- One of two journals on which a palletizing robot's upper arm turns in the fork of its lower arm.
- All sizes in millimetres, z outward from the arm's middle plane.
- Spacer between the two journals: ends at z = 49.
- Tapered roller bearing: bore 60, inner ring z = 49 to 72. Seal for an 80 shaft: z = 72 to 82.
- Fork prong: z = 85 to 138, bore 90.
- Slit sleeve in that bore: inner cone 1:5, from 85 at z = 88 to 76 at z = 133.
- Ring nut M75 × 2, 13 wide, pushes the sleeve inward from z = 139; tightened to 300 N m.
- M16 tie rod on the axis, pulled to 55 kN; its 30 washer seats at z = 100, and a socket must reach the nut.
- Radial load at the bearing: 12.5 kN, reversing.
- 300 a year.

Every surface is round about one axis, so this is a turned part. I choose 42CrMo4, quenched and tempered, because the seal's lip rubs on the journal itself and the bearing is pressed onto it: its harder surface wears and scores less than mild steel. The tie rod's washer does not call for it: 55,000 N over about 466 mm² is 118 MPa, half the yield point of mild steel S235.

From the inside out, the journal has a 60 mm bearing seat and an 80 mm land that both stops the bearing and carries the seal. An 85 mm step and the 1:5 cone follow, then the M75 × 2 thread with a relief groove behind it. The ring nut wedges the sleeve between cone and fork, so the joint has no play, and the nut's force closes within journal and sleeve.

The bore is 17.5 mm for the rod and opens to 36 mm from z = 100 outward, giving room for nut and socket. At the thread's root, 72 mm, a wall of 18 mm remains. Bending is slight: 12.5 kN acting 11.5 mm from the bearing's shoulder gives about 7 MPa in the 60 mm section.

CAD program (CadQuery, mm):

```python
"""Left elbow journal."""

import math
import cadquery as cq

SLIP = 0.04
LEAD_IN = 0.6
TIGHT = 0.03
CLEARANCE = 17.5  # M16
BORE, WIDTH = 60, 23  # bearing 32012
THREAD, PITCH, NUT_WIDTH = 75, 2, 13  # DIN 981: thread, pitch, width
FORK = (85, 138)
CONE, CONE_Z, PROUD = (85, 76), (88, 133), 1  # the elbow journals' cones of 1:5

TIE_NUT_Z, RING_NUT_Z = 100, FORK[1] + PROUD
ELBOW_BEARING_Z = 82 - 10

start, shoulder, end = ELBOW_BEARING_Z - WIDTH, CONE_Z[1], RING_NUT_Z + NUT_WIDTH
seat, collar, thread = (BORE + TIGHT) / 2, (80 - SLIP) / 2, THREAD / 2
wide, narrow = CONE[0] / 2, CONE[1] / 2
hole, counterbore = CLEARANCE / 2, 36 / 2
relief, root = 2 * PITCH, THREAD - 1.5 * PITCH

slant = math.atan((wide - narrow) / (CONE_Z[1] - CONE_Z[0]))
small = 0.4 * (narrow - thread)  # chamfer at the narrow end of the cone

# The half section (radius, z); outer corners are chamfered where there is room
profile = [
    (hole + LEAD_IN, start),
    (seat - LEAD_IN, start),
    (seat, start + LEAD_IN),
    (seat, ELBOW_BEARING_Z),
    (collar - LEAD_IN, ELBOW_BEARING_Z),
    (collar, ELBOW_BEARING_Z + LEAD_IN),
    (collar, FORK[0]),
    (wide - LEAD_IN, FORK[0]),
    (wide, FORK[0] + LEAD_IN),
    (wide, CONE_Z[0] - LEAD_IN),
    (wide - LEAD_IN * math.sin(slant), CONE_Z[0] + LEAD_IN * math.cos(slant)),
    (narrow + small * math.sin(slant), shoulder - small * math.cos(slant)),
    (narrow - small, shoulder),
    # relief groove under the shoulder
    (root / 2, shoulder),
    (root / 2, shoulder + relief),
    (thread, shoulder + relief),
    (thread, end - LEAD_IN),
    (thread - LEAD_IN, end),
    (counterbore + LEAD_IN, end),
    (counterbore, end - LEAD_IN),
    (counterbore, TIE_NUT_Z),
    (hole, TIE_NUT_Z),
    (hole, start + LEAD_IN),
]

result = cq.Workplane("XZ").polyline(profile).close().revolve(360, (0, 0, 0), (0, 1, 0))
```
